A paper robot raises this flag when the caller says "red up". The audience sits several metres away, on all sides.

Datum: the axis of the flagpole, which is 2.5 mm in diameter.

- The pole is free for 33 mm below its tip.
- The flag points away from the body. It may reach 44 mm outward from the axis and 8 mm toward the body, where the head's ear is.
- It shows at least 6 cm² of red from front and back.
- It moves at up to 0.6 m/s, stops suddenly, and must neither droop nor flutter.
- It must not turn on the pole.
- Flag and pole together weigh under 1 g; the pole takes 0.2 g.
- Indoor air, handled by children.
- 40 a year.

A single flat sheet of 0.2 mm card would quiver at every stop. So the flag is a closed loop: a strip of 0.2 mm card, red on one face, creased round the pole and folded double. Red shows on both sides from one print.

Each leaf leaves the crease at 14° and runs straight for 6 mm, where it touches the pole and is glued. It then bows over a radius of 28 mm, and the two leaves meet again at the outer edge, 39 mm from the crease. The loop is about 5 mm thick at its belly, which makes it far stiffer than two flat leaves, at the same weight.

It is 22 mm high, so it shows 39 × 22 mm = 8.6 cm². The crease reaches 4.8 mm behind the pole's axis, clear of the ear. The card weighs about 0.3 g.

The strip is laser cut and scored, and its leaves are curled over a rod before gluing.

The model, in CadQuery:

```python
"""Red flag."""

import math
import cadquery as cq

PAPER = 0.2  # flags
GLUE = 0.05  # glue line between the two leaves at the outer edge
POLE_D = 2.5
FLAG_HEIGHT = 22
FLAG_SPREAD, FLAG_ROOT = 14, 6  # each leaf's angle and straight length where it grips the pole
RED_LOOP, RED_BOW = 39, 28  # length that is double, radius of its belly


def on_bend(centre, radius, heading):
    """The point (Y, Z) of a bend round `centre` where the paper runs at the angle `heading` to the Y axis."""
    return centre[0] + radius * math.sin(heading), centre[1] - radius * math.cos(heading)


def flag_loop(length, bow):
    """Two leaves that are creased round the pole (the X axis), belly out, and meet again `length` further along Y."""
    spread = math.radians(FLAG_SPREAD)
    behind = (POLE_D / 2 + 0.02 - PAPER) / math.sin(spread)  # the crease, behind the pole's axis
    reach_y = length - FLAG_ROOT * math.cos(spread) - (bow - PAPER) * math.sin(spread)  # from the belly's centre to the leaf's end
    reach_z = FLAG_ROOT * math.sin(spread) - (bow - PAPER) * math.cos(spread) - GLUE / 2
    reach = math.hypot(reach_y, reach_z)
    belly = spread + math.atan2(reach_z, reach_y) + math.asin(bow / reach)
    straight = math.sqrt(reach**2 - bow**2)

    fold = (-behind, 0)
    centre = (length - behind - reach_y, -GLUE / 2 - reach_z)  # of the belly
    inside, outside = PAPER, 2 * PAPER  # radii of the crease
    end = belly - spread  # the leaf's direction after the belly
    run_y, run_z = straight * math.cos(end), straight * math.sin(end)
    inner_end = on_bend(centre, bow, end)

    crease = (
        cq.Workplane("YZ")
        .moveTo(*on_bend(fold, outside, -spread))
        .threePointArc((-behind - outside, 0), on_bend(fold, outside, math.pi + spread))
        .lineTo(*on_bend(fold, inside, math.pi + spread))
        .threePointArc((-behind - inside, 0), on_bend(fold, inside, -spread))
        .close()
        .extrude(FLAG_HEIGHT / 2, both=True)
    )
    front = (
        cq.Workplane("YZ")
        .moveTo(*on_bend(fold, outside, -spread))
        .lineTo(*on_bend(centre, bow + PAPER, -spread))
        .threePointArc(
            on_bend(centre, bow + PAPER, belly / 2 - spread),
            on_bend(centre, bow + PAPER, end),
        )
        .line(run_y, run_z)
        .lineTo(inner_end[0] + run_y, inner_end[1] + run_z)
        .lineTo(*inner_end)
        .threePointArc(
            on_bend(centre, bow, belly / 2 - spread),
            on_bend(centre, bow, -spread),
        )
        .lineTo(*on_bend(fold, inside, -spread))
        .close()
        .extrude(FLAG_HEIGHT / 2, both=True)
    )
    return crease.union(front).union(front.mirror("XY"))


result = flag_loop(RED_LOOP, RED_BOW)
```
